- Round sound opening in the side of a toy robot's head; the same piece closes the other side, where there is no speaker. 120,000 a year.
- Datum: the head's middle, x outward.
- Head shells: 2 thick, outer skin at x 56.1. The skin curves at 28.6 radius vertically and is almost straight fore and aft. Their opening is 34.7 across, split level at mid-height.
- Ribs inside the shells can back a flange; they reach out to x 44.4, from 16.4 above and below the centre.
- Speaker: 28 across, 5 deep, with a 2 mm wide gasket, 0.6 thick, on its 0.5 thick rim; the gasket's front belongs at x 49.
- A clamp behind the speaker, 1.6 thick, takes two 2.2 mm screws, 6.5 long, 17 fore and aft of the centre.
- Fingertips must not reach the cone.

Sound must get out and fingertips must not get in, so I use many small holes: 77 of 1.3 mm in four rings. Together they open 77 x 1.33 = 102 mm². The plate is thinned to 1.6 mm behind them, which keeps the mould's pins short.

The face follows the head's skin. Behind the shells sits a flange 38 mm across and about 1.25 mm thick, which they trap as they close.

The speaker's seat is part of the same piece: a ring with a 28.2 mm recess, whose step meets the gasket at x 49, and two bosses for the clamp's screws. The speaker can thus be fitted on the bench before the head is closed. Nothing in the piece depends on left or right, so turning it half round serves the other side, and one ABS mould makes both.

The part in CadQuery (millimetres):

```python
"""Grille. Its origin is the head's middle; z points outward (the brief's x), x aft and y up."""

import math
import cadquery as cq

WALL = 2
DRAFT = 0.7  # on walls that look upright
PILOT_S = 1.75
BOSS_S = 4.4
HEAD_SPINE, HEAD_R = 55, 28.6
HEAD_FLANK_R, HEAD_FLANK_TURN = 520, 3
GRILLE_R, GRILLE_T, GRILLE_HOLE = 17.2, 1.6, 1.3
GRILLE_RINGS = [(3.2, 8), (6.3, 15), (9.4, 23), (12.5, 31)]  # radius, holes
SPEAKER_X, SPEAKER_SCREW_Y = 49, 17
SPEAKER_D = 28  # outside diameter
SPEAKER_RIM_H = 0.6  # gasket thickness


def lean(height, draft=DRAFT):
    return abs(height) * math.tan(math.radians(draft))


def post(at, root, tip, d, draft=DRAFT):
    """A drafted boss or core pin along z; d is its diameter at the tip."""
    cone = cq.Solid.makeCone(
        d / 2 + lean(tip - root, draft),
        d / 2,
        abs(tip - root),
        cq.Vector(at[0], at[1], root),
        cq.Vector(0, 0, math.copysign(1, tip - root)),
    )
    return cq.Workplane(obj=cone)


def pilot(at, mouth, end, d):
    """A drafted hole for a thread-forming screw, with a lead-in; d is its diameter half way down."""
    half = lean(end - mouth, 0.6)
    lead_in = post(at, mouth, mouth + math.copysign(0.3, end - mouth), d + half - 0.1, 45)
    return post(at, mouth, end, d - half, 0.6).union(lead_in)


def head_side(inset):
    """The round end of the head's skin, between its flanks' ends, about the side plane."""
    turn = math.radians(HEAD_FLANK_TURN)
    radius = HEAD_FLANK_R - inset
    x = radius * math.sin(turn)
    shoulder = HEAD_R - HEAD_FLANK_R + radius * math.cos(turn)
    return (
        cq.Workplane("XY", origin=(0, 0, HEAD_SPINE / 2))
        .moveTo(-x, 0)
        .lineTo(-x, shoulder)
        .threePointArc((0, HEAD_R - inset), (x, shoulder))
        .lineTo(x, 0)
        .close()
        .revolve(360, (0, 0, 0), (1, 0, 0))
    )


rim = SPEAKER_X - SPEAKER_RIM_H - 0.5
screws = [(SPEAKER_SCREW_Y, 0), (-SPEAKER_SCREW_Y, 0)]

# for the speaker
seat = post((0, 0), 60, rim + 0.2, SPEAKER_D + 2.6)
for at in screws:
    seat = seat.union(post(at, 60, rim, BOSS_S))
seat = seat.cut(post((0, 0), rim, 60, SPEAKER_D - 1.6)).intersect(head_side(WALL + 0.6))

flange = head_side(WALL + 0.05).intersect(post((0, 0), 40, 58, 2 * GRILLE_R + 3.6))
grille = (
    head_side(0)
    .intersect(post((0, 0), 42, 58, 2 * GRILLE_R - 0.3))
    .union(flange)
    .cut(head_side(WALL + 1.3))
    .union(seat)
    .cut(post((0, 0), rim - 3, SPEAKER_X, SPEAKER_D + 0.2))
    .cut(head_side(GRILLE_T).intersect(post((0, 0), SPEAKER_X, 60, SPEAKER_D - 1.4)))
)
for radius, count in GRILLE_RINGS:
    holes = (
        cq.Workplane("XY", origin=(0, 0, 45))
        .polarArray(radius, 0, 360, count)
        .circle(GRILLE_HOLE / 2)
        .extrude(25)
    )
    grille = grille.cut(holes)
for at in screws:
    grille = grille.cut(pilot(at, rim, rim + 5.6, PILOT_S))

result = grille
```
